To hold a toy robot's head on its torso, this part is screwed to the foot of the neck first, and then lies under the torso's roof. The roof there is 2.6 mm thick on its middle line, and thickens with the mould's draft to 2.7 mm at 9 mm in front of and behind it, with an 18.2 × 14.2 mm opening (wide × deep) made by two torso halves that close round it; the neck's flat foot, 22 mm across, rests on top, with pilot holes for 2 × 6 mm screws at x ±5.6 on its middle line and a 6.4 × 9.4 mm way for wires. The head must not turn or lift noticeably when its crown is pushed with 20 N, which is 1.1 N·m here. The year's need is 100,000.

The part has two jobs: to stop the head turning and to grip the roof from below. One ABS moulding does both.

An 18 × 14 mm key lies in the opening with 0.1 mm of play all round, and can turn by less than a degree. It is 2.7 mm high against the roof's 2.6 mm on the middle line, so the screws pull it hard against the neck and do not crush the roof, which keeps 0.1 mm of play there. The roof's draft takes up this play toward the flange's front and rear edges, which just touch it.

Below it a flange of 23 × 18 mm, 2.4 mm thick, laps the roof by 1.9 to 2.4 mm. The 1.1 N·m presses with about 60 N on its edge, which is only a few MPa.

The underside is hollowed, leaving 1.5 mm under the screw heads. That sinks the heads out of the way of the wires, gives the 6 mm screws 4.5 mm of thread in the neck, and avoids a thick lump that would sink. The key's front and rear walls stay 2 mm thick.

CAD program (FreeCAD, mm):

```python
"""Neck flange. Screwed under the neck; its key lies in the torso's top wall."""

import math
import FreeCAD as App
import Part
from FreeCAD import Vector

Z = Vector(0, 0, 1)
LEFT = 1
RIGHT = -1
SIDES = (LEFT, RIGHT)
WALL = 2.0
RIB = 1.1
DRAFT = 0.6
SMALL_CLEAR = 2.3
SEAT = 1.5
NECK_KEY, NECK_FLANGE, NECK_GRIP, NECK_SCREW_X, NECK_WAY = (18, 14), (23, 18, 2.4), 2.7, 5.6, (6.4, 9.4)


def rounded(wide, high, radius, z=0.0):
    x, y = wide / 2 - radius, high / 2 - radius
    centres = [(x, y), (-x, y), (-x, -y), (x, -y)]
    arcs = [
        Part.ArcOfCircle(Part.Circle(Vector(cx, cy, z), Z, radius), i * math.pi / 2, (i + 1) * math.pi / 2)
        for i, (cx, cy) in enumerate(centres)
    ]
    edges = []
    for i, arc in enumerate(arcs):
        edges.append(arc.toShape())
        edges.append(Part.makeLine(arc.EndPoint, arcs[(i + 1) % 4].StartPoint))
    return Part.Wire(edges)


NECK_SCREWS = [Vector(s * NECK_SCREW_X, 0, 0) for s in SIDES]

key = Part.Face(rounded(*NECK_KEY, 1.5)).extrude(Z * -NECK_GRIP)
plate = Part.Face(rounded(*NECK_FLANGE[:2], 1.5, -NECK_GRIP)).extrude(Z * -NECK_FLANGE[2])
flange = key.fuse(plate).removeSplitter()

wide, high = NECK_KEY[0] - 2 * RIB, NECK_KEY[1] - 2 * WALL
depth = NECK_GRIP + NECK_FLANGE[2]
grow = depth * math.tan(math.radians(DRAFT))
pocket = Part.makeLoft([
    rounded(wide, high, 3, -SEAT),
    rounded(wide + 2 * grow, high + 2 * grow, 3 + grow, -SEAT - depth),
], True, True)
flange = flange.cut(pocket)

flange = flange.cut(Part.Face(rounded(*NECK_WAY, 2)).extrude(Z * -SEAT))
for p in NECK_SCREWS:
    flange = flange.cut(Part.makeCylinder(SMALL_CLEAR / 2, SEAT, p, -Z))

result = flange
Part.show(result)
```
